A pilot's camera, 19 mm wide and 9 g, sits between two of these side walls in the nose of a quadcopter. The pilot tilts it by hand from level to 40° up; it must stop at both ends and stay where it is put.

Datum: the lower deck's upper face, at the middle of the wall; x towards the tail, z up, mm. The upper deck's lower face is 31.5 above, set by posts. Both decks are 3 thick and have a slot 8.1 long at x = 0 for the wall; the upper slot is 2.1 wide. The camera's pivot is at x 3.5, z 13.35. It has an M2 thread there and another 5.5 above it when level, on each side. The M2 screws bear on the wall through 5 mm spring washers.

40,000 a year. Keep it light, and without screws of its own.

A 9 g camera asks little strength, so the wall is 2 mm phenolic laminate, routed from sheet.

Tabs 8 mm long at top and bottom stand in the decks' slots. The shoulders between them are 31.6 mm high, 0.1 mm more than the posts, so closing the decks clamps the wall without any screw. Round reliefs beside the tabs let the shoulders seat fully.

The pivot is a plain 2.2 mm hole. The upper screw runs in an arc-shaped slot of 5.5 mm radius. Its ends allow for the 0.1 mm play on each side of the screw, so that the screw stops the camera at level and 40°, to within about a degree of play at the pivot. The washers press on flat laminate round both, and their friction holds the angle.

The wall is 21 mm long. A small slot near the foot and two more 2.2 mm holes near the top complete it.

The model, in build123d:

```python
"""Camera cheek. Drawn flat: x along the craft from the middle of its tabs, y up from the bottom plate."""

import math
from build123d import *

M3_HEAD_H = 1.65
M2 = 2
M2_CLEAR = 2.2
PLATE_T = 3
ARM_T = 7.5
POST_H = 21
BOTTOM_Z = M3_HEAD_H
ARM_Z = BOTTOM_Z + PLATE_T
MIDDLE_Z = ARM_Z + ARM_T
DECK_Z = MIDDLE_Z + PLATE_T
TOP_Z = DECK_Z + POST_H
NOSE_POST_H = TOP_Z - ARM_Z
CAMERA_X = -67
CAMERA_Z = 18
CAMERA_TILT_MAX = 40
CHEEK_T = 2
CHEEK_X = -70.5
CHEEK_L = 21
TAB_L = 8
TAB_RELIEF_R = 1
CHEEK_PINCH = 0.1  # the shoulders are taller than the nose posts, so the plates clamp them
CHEEK_HOLES = [(CAMERA_X, CAMERA_Z), (-77.5, 30), (-72, 31)]
TILT_SCREW_R = 5.5  # a second screw each side runs in a curved slot
CHEEK_VENT = (-74, 11, 7, 3)


def tilt_slot():
    """Its ends stop the camera level and at its steepest."""
    play = math.degrees((M2_CLEAR - M2) / 2 / TILT_SCREW_R)
    with BuildSketch() as slot:
        SlotArc(Edge.make_circle(TILT_SCREW_R, start_angle=90 - CAMERA_TILT_MAX + play, end_angle=90 - play), M2_CLEAR)
    return slot.sketch


half, tab, high = CHEEK_L / 2, TAB_L / 2, NOSE_POST_H
with BuildPart() as cheek:
    with BuildSketch():
        with Locations((0, high / 2)):
            RectangleRounded(2 * half, high + CHEEK_PINCH, 1.5)
            RectangleRounded(2 * tab, high + 2 * PLATE_T, 0.5)
        with Locations(*[(s * (tab + TAB_RELIEF_R), y) for s in (-1, 1) for y in (-CHEEK_PINCH / 2, high + CHEEK_PINCH / 2)]):
            Circle(TAB_RELIEF_R, mode=Mode.SUBTRACT)  # lets the shoulders seat
        with Locations(*[(x - CHEEK_X, z - ARM_Z) for x, z in CHEEK_HOLES]):
            Circle(M2_CLEAR / 2, mode=Mode.SUBTRACT)
        with Locations((CAMERA_X - CHEEK_X, CAMERA_Z - ARM_Z)):
            add(tilt_slot(), mode=Mode.SUBTRACT)
        with Locations((CHEEK_VENT[0] - CHEEK_X, CHEEK_VENT[1] - ARM_Z)):
            SlotOverall(*CHEEK_VENT[2:], mode=Mode.SUBTRACT)
    extrude(amount=CHEEK_T)

result = cheek.part
```
